A cleanroom door of folded 1.2 mm stainless sheet carries a lever latch near its free edge. Behind the sheet, the latch needs something to screw into, and the edge needs stiffening up to a crossbar that takes the door's lock.

Take x inward from the free edge and y up from the latch's middle. Four M4 x 10 countersunk screws come through at x 19 and 36, y ±21; they pass 4 of latch foot and the skin first. The skin's edge fold ends at x 2.4. Window supports begin at x 59.7. The crossbar's lower side is at y 205. There is 18 of free depth.

If somebody hauls on the lever with 400 N while the door is locked, the two screws at x 36 each see about 430 N. The hollow is sealed. 600 a year.

Thread and stiffness both point to a plate, not a few nuts. It is 4 thick: the screws have 10 - 4 - 1.2 = 4.8 left, enough to pass right through. Four millimetres hold more than five turns of M4, and 430 N loads them in shear with about 21 MPa.

In width it takes nearly all the room there is, from x 3 to 58, between the edge fold and the window supports. It is 410 long, centred on the latch, so its upper end meets the crossbar at y 205, and is welded to it. A pull at the lever can then run up the door's edge into the lock, not through bare sheet.

It is stainless 304, welded behind a skin of the same steel. The laser cuts the outline, with 3 mm corners; the four holes are then drilled and tapped.

The model, in CadQuery:

```python
"""Latch backing. Stiffens the door's free edge, up to the crossbar that takes the lock.

Here x runs outward from the free edge, so the plate lies at negative x; the skin's back is at z 0, the hollow below it.
"""

import cadquery as cq

BAR = 4
LATCH_Z = 338
LATCH_SCREW_Y = 21
LATCH_SCREWS = [(x, y) for x in (-36, -19) for y in (-LATCH_SCREW_Y, LATCH_SCREW_Y)]
STILE_W, STILE_EDGE = 55, 3  # the plate behind the latch
LOCK_Z = 556
ARMATURE_H = 26
screws = LATCH_SCREWS
x = -STILE_EDGE - STILE_W / 2
width = STILE_W
height = 2 * (LOCK_Z - LATCH_Z) - ARMATURE_H

# Tapped M4, welded behind a skin
result = (
    cq.Workplane("XY")
    .center(x, 0)
    .rect(width, height)
    .extrude(-BAR)
    .edges("|Z")
    .fillet(3)
    .cut(cq.Workplane("XY").pushPoints(screws).circle(4 / 2).extrude(-BAR))
)
```
